- Job: the handrail of a vacuum glass lifter. The crew turns and tilts the pane by it, and it shields the housing.
- Datum: the hub's axis, x to the right, y up. All seats lie in one plane.
- Seats: open tube ends 50.8 mm wide, their centrelines running from (239, 186) to (293, 217), the same mirrored to the other three quarters, and from x = 338 to 404 on both sides at y = 0.
- The lift arm's back face passes 52 mm in front of the seats' plane as the frame turns. While the tilt lock is held open, the arm can lean 0.65° past upright onto its stop, which brings it up to 4.8 mm nearer at the rail. Fingers need 25 mm there.
- The housing's lower edge is at y = -315 and is 248 mm wide. A gloved hand must fit round the rail below it.
- A strut will hold the middle of the lowest run.
- A cap will be welded onto each of the rail's two free ends.
- Load: 500 N by hand, anywhere.
- Rain and knocks; 150 a year.

The finger gap picks the tube. With 52 mm between seats and arm, a 25.4 mm rail would leave 26.5 mm while the arm is locked upright. When the arm leans on its stop, only 21.7 mm would be left, which misses the 25 mm by 3.3 mm and can pinch fingers. A 22 mm tube would just reach 25 mm, with nothing over for the scatter of a welded frame. So the rail is a 20 mm tube, which leaves 32 mm behind the upright arm and 27 mm behind the leaning one. That diameter also suits a gloved hand.

All seats share a plane, so one tube with four bends in that plane reaches all six. It starts at (222, 266), runs out to the side seats, slopes in to y = -406 and returns as a mirror image, open at the top. The lowest run leaves 81 mm to the housing for a hand. Every bend has the same 65 mm radius, so one bending tool makes them all.

With a 2 mm wall, a hand load at the free ends acts 78 mm beyond the last seat: 500 N x 78 mm on 0.46 cm³ gives 84 MPa. S235 carries that easily and welds well to the seats. Both free ends point up, so their caps are welded all round to keep the rain out.

CAD program (build123d, mm):

```python
"""Guard."""

import math
from build123d import *

SPREAD = 30
GUARD_D, GUARD_R = 20, 65  # leaves fingers 27 behind the arm when it leans on its stop
GUARD_WALL = 2
GUARD_X, GUARD_Y, GUARD_TOP, GUARD_LEAN = 366, -406, 266, 28.5
COS, SIN, TAN = (f(math.radians(SPREAD)) for f in (math.cos, math.sin, math.tan))
GUARD_PATH = [(GUARD_X - GUARD_TOP * math.tan(math.radians(GUARD_LEAN)), GUARD_TOP), (GUARD_X, 0), (GUARD_X + GUARD_Y * TAN, GUARD_Y)]
GUARD_PATH += [(-x, y) for x, y in GUARD_PATH[::-1]]

with BuildPart() as guard:
    with BuildLine() as path:
        FilletPolyline(*GUARD_PATH, radius=GUARD_R)
    with BuildSketch(Plane(origin=path.line @ 0, z_dir=path.line % 0)):
        Circle(GUARD_D / 2)
        Circle(GUARD_D / 2 - GUARD_WALL, mode=Mode.SUBTRACT)
    sweep(path=path.line)

result = guard.part
```
